- A robot's forearm has a flat pad where hirers may later mount a hose holder. Until then the pad and its thread must stay clean.
- The pad is 54 × 54 mm with 6 mm corners. One M6 thread is at its centre, which is the datum. It is called for 14 mm deep, but the wall there is only 11 mm thick, so it opens into the hollow forearm, where cables run. No screw may reach further than 11 mm below the pad's face.
- No load but knocks and wiping. Dust, oil mist and weld spatter.
- It comes off with one common tool and may be lost, so it should cost next to nothing.
- 2,000 a year.

A flat plate under one screw does all of this. It has the pad's own outline, 54 × 54 mm with 6 mm corners, so it covers the whole face and leaves no lip to catch a sleeve or hose.

Weld spatter would mark or melt a plastic cap, so it is DC01 sheet. At 2 mm it stays flat under a single central screw, and an M6 × 12 screw still has 10 mm in the thread. The hole is 6.6 mm.

Laser cutting needs no tool for such a blank. The edges are tumbled, because the plate is handled bare, and it is then painted dark.

CAD program (CadQuery, mm):

```python
"""Pad cover. It keeps the forearm's pad for a dress pack clean."""

import cadquery as cq

CLEAR = {3: 3.4, 4: 4.5, 5: 5.5, 6: 6.6, 8: 9, 10: 11, 12: 13.5, 16: 17.5}
SHEET = 2
TUBE_PAD, TUBE_PAD_HOLE_D = (54, 54, 6), 6

length, width, radius = TUBE_PAD

result = (
    cq.Workplane("XY")
    .rect(length, width)
    .extrude(SHEET)
    .edges("|Z")
    .fillet(radius)
    .faces(">Z")
    .workplane()
    .hole(CLEAR[TUBE_PAD_HOLE_D])
)
```
